This upright carries the shoulder drive of a small robot arm on a flat shelf; two are needed a year. The shoulder axis lies 108 mm above the shelf. On the outer face sits a 1.2 kg gear motor, 54 mm across, with a 25 mm boss 2.5 mm high and four M4 threads on a 38 mm circle, at 45 degrees to the vertical. On the inner face sits a bearing housing 52 mm across, held by four M4 screws on a 42 mm circle, on the vertical and the horizontal; its 28 mm bearing stands 2 mm proud and has to run true to the motor. Three M4 screws, 22 mm apart, and two 3 mm dowels, 22 mm apart and 6 mm proud, come up through the shelf. The arm tilts the joint with up to 13 N m and turns it with 6.4 N m, indoors.

Motor and bearing must share one axis, so I bore the 25 mm hole for the boss and the 28 mm recess for the bearing from the same side. The recess is 2.1 mm deep, which leaves the bearing 0.1 mm of end room.

The housing covers the motor's screws, so their heads are countersunk flush into the inner face. The housing's own screws go into M4 threads between them.

I saw and mill the plate from aluminium. At 60 mm wide it leaves 4 mm on each side of the housing. Thickness is set by tilt: if all 13 N m bent it over 108 mm, an 8 mm plate would lean by about 0.5 degrees, and a 5 mm one by about 1.9. Eight millimetres also leaves 2 mm of metal on each side of the M4 threads in the foot. Those are 12 mm deep, and the dowel holes between them are reamed for a slip fit, so that the plate lifts off.

The part in CadQuery (millimetres):

```python
"""Shoulder plate: x across, y up from its foot on the shelf; z = 0 is its inner face."""

import cadquery as cq

MAIN_D = 28
HOUSING_PCD = 42
REGISTER, END_FLOAT = 2, 0.1  # the rear bearing stands so far into the plate, and centres the housing on the gearhead
PRESS = 0.02  # a dowel's hole is reamed so much smaller, and for a slip fit so much larger
BOSS_D = 25
MOTOR_PCD = 38
PLATE_W, PLATE_T = 60, 8
PLATE_H, PLATE_AXIS = 160, 108
FOOT_SCREWS, FOOT_DOWELS = (-22, 0, 22), (-11, 11)  # from a plate's middle
FOOT_THREAD = 12
DOWEL_D = 3
DOWEL_SLIP = DOWEL_D + PRESS
DOWEL_DEEP = 7
M4_CLEAR = 4.5
M4_SINK = 9

plate = (
    cq.Workplane("XY")
    .box(PLATE_W, PLATE_H, PLATE_T, centered=(True, False, False))
    .faces("<Z")
    .workplane(origin=(0, PLATE_AXIS, 0))
    .hole(BOSS_D)  # H7, for the gearhead's boss
    .pushPoints([(0, 0)])
    .hole(MAIN_D, REGISTER + END_FLOAT)  # H7, for a 6902
    .polarArray(HOUSING_PCD / 2, 0, 360, 4)
    .hole(4)  # M4
    .polarArray(MOTOR_PCD / 2, 45, 360, 4)
    .cskHole(M4_CLEAR, M4_SINK, 90)
)
plate = plate.faces("<Z").edges(cq.selectors.RadiusNthSelector(-1)).chamfer(0.3)
plate = (
    plate.faces("<Y")
    .workplane(origin=(0, 0, PLATE_T / 2))
    .pushPoints([(x, 0) for x in FOOT_SCREWS])
    .hole(4, FOOT_THREAD)  # M4
    .pushPoints([(x, 0) for x in FOOT_DOWELS])
    .hole(DOWEL_SLIP, DOWEL_DEEP)
)

result = plate
```
